- The bearing for a small turning latch on a cabinet door, in full view. One a cabinet, 150 a year.
- Datum: the latch's pivot axis. The door's edge is 10 mm to the left; the door is oak, 18 mm thick.
- Lever: a spigot 5.95 mm across and 4.4 mm long, under a flat boss 12 mm across. A spring washer takes 0.9 mm of the spigot's length behind the plate and presses with about 50 N.
- The lever's blade, 27 mm long, sweeps 1.5 mm above the plate from level left to straight up. The lever must stop at both positions.
- For that, the boss has a notch underneath, 1.5 mm deep and open outward from 3.3 mm radius. With the blade level, it runs 120° round the underside, starting 30° below the blade.
- Load: 100 N outward on the lever, held back by a catch 24 mm to the left, which tilts the plate.

The spigot fixes the thickness: 4.4 − 0.9 = 3.5 mm. I choose cast brass, CC754S, because lug and plate then come in one piece and the alloy suits a greased bearing. The back is ground flat and the bore reamed to 6 mm, which gives the spigot 0.05 mm of play.

The lug is 1.2 mm high and lies under the boss, between 4.5 and 6 mm radius. It spans 30°, so the 120° notch leaves exactly 90° of turn.

The plate is an upright oval, 48 × 17 mm, which ends 1.5 mm short of the door's edge. Two 2.5 mm wood screws, 34 mm apart, are countersunk flush so that the blade passes over them. The tilting load puts 100 × 24/8.5 = 282 N on the pair, which a pull test should confirm. The front edge is rounded 1.5 mm.

The part in FreeCAD (millimetres):

```python
"""Latch plate."""

import math

import FreeCAD as App
import Part
from FreeCAD import Vector

PLATE_L = 48
PLATE_W = 17
PLATE_T = 3.5
PLATE_ANGLE = 15
PLATE_EDGE = 1.5
BOSS_D = 12
BORE_D = 6
BORE_MOUTH = 6.6
LUG_R, LUG_H, LUG_ANGLE, LATCH_TURN = 4.5, 1.2, 30, 90
PLATE_SCREW_PITCH = 34
SMALL_SCREW = (2.5, 12)


def oval_corner(length, width, angle):
    """Where the flat and the tight arcs of a four-centre oval meet, along its length and its width."""
    s, c = math.sin(math.radians(angle)), math.cos(math.radians(angle))
    between = (length - width) / 2 / (s + c - 1)
    tight = length / 2 - between * s
    return (between + tight) * s, tight * c


def countersunk(shape, at, diameter, mouth):
    """Cut a through hole with a 90 degree countersink in the top of the plate."""
    hole = Part.makeCylinder(diameter / 2, PLATE_T, Vector(*at, 0))
    sink = Part.makeCone(0, mouth / 2, mouth / 2, Vector(*at, PLATE_T - mouth / 2))
    return shape.cut(hole).cut(sink)


LUG_AT = -90 - LATCH_TURN / 2 - LUG_ANGLE / 2
PLATE_SCREWS = [(0, y) for y in (PLATE_SCREW_PITCH / 2, -PLATE_SCREW_PITCH / 2)]

y, x = oval_corner(PLATE_L, PLATE_W, PLATE_ANGLE)

outline = Part.Wire([
    Part.Arc(Vector(x, -y, 0), Vector(PLATE_W / 2, 0, 0), Vector(x, y, 0)).toShape(),
    Part.Arc(Vector(x, y, 0), Vector(0, PLATE_L / 2, 0), Vector(-x, y, 0)).toShape(),
    Part.Arc(Vector(-x, y, 0), Vector(-PLATE_W / 2, 0, 0), Vector(-x, -y, 0)).toShape(),
    Part.Arc(Vector(-x, -y, 0), Vector(0, -PLATE_L / 2, 0), Vector(x, -y, 0)).toShape(),
])
plate = Part.Face(outline).extrude(Vector(0, 0, PLATE_T))
top_edges = [e for e in plate.Edges if e.BoundBox.ZMin > PLATE_T / 2]
plate = plate.makeFillet(PLATE_EDGE, top_edges)
for at in PLATE_SCREWS:
    plate = countersunk(plate, at, SMALL_SCREW[0] + 0.2, 2 * (SMALL_SCREW[0] + 0.1))
plate = countersunk(plate, (0, 0), BORE_D, BORE_MOUTH)

# the lug that ends the lever's turn both ways
lug = Part.makeCylinder(BOSS_D / 2, LUG_H, Vector(0, 0, PLATE_T), Vector(0, 0, 1), LUG_ANGLE)
lug = lug.cut(Part.makeCylinder(LUG_R, LUG_H, Vector(0, 0, PLATE_T)))
lug.rotate(Vector(0, 0, 0), Vector(0, 0, 1), LUG_AT)

result = plate.fuse(lug)
Part.show(result)
```
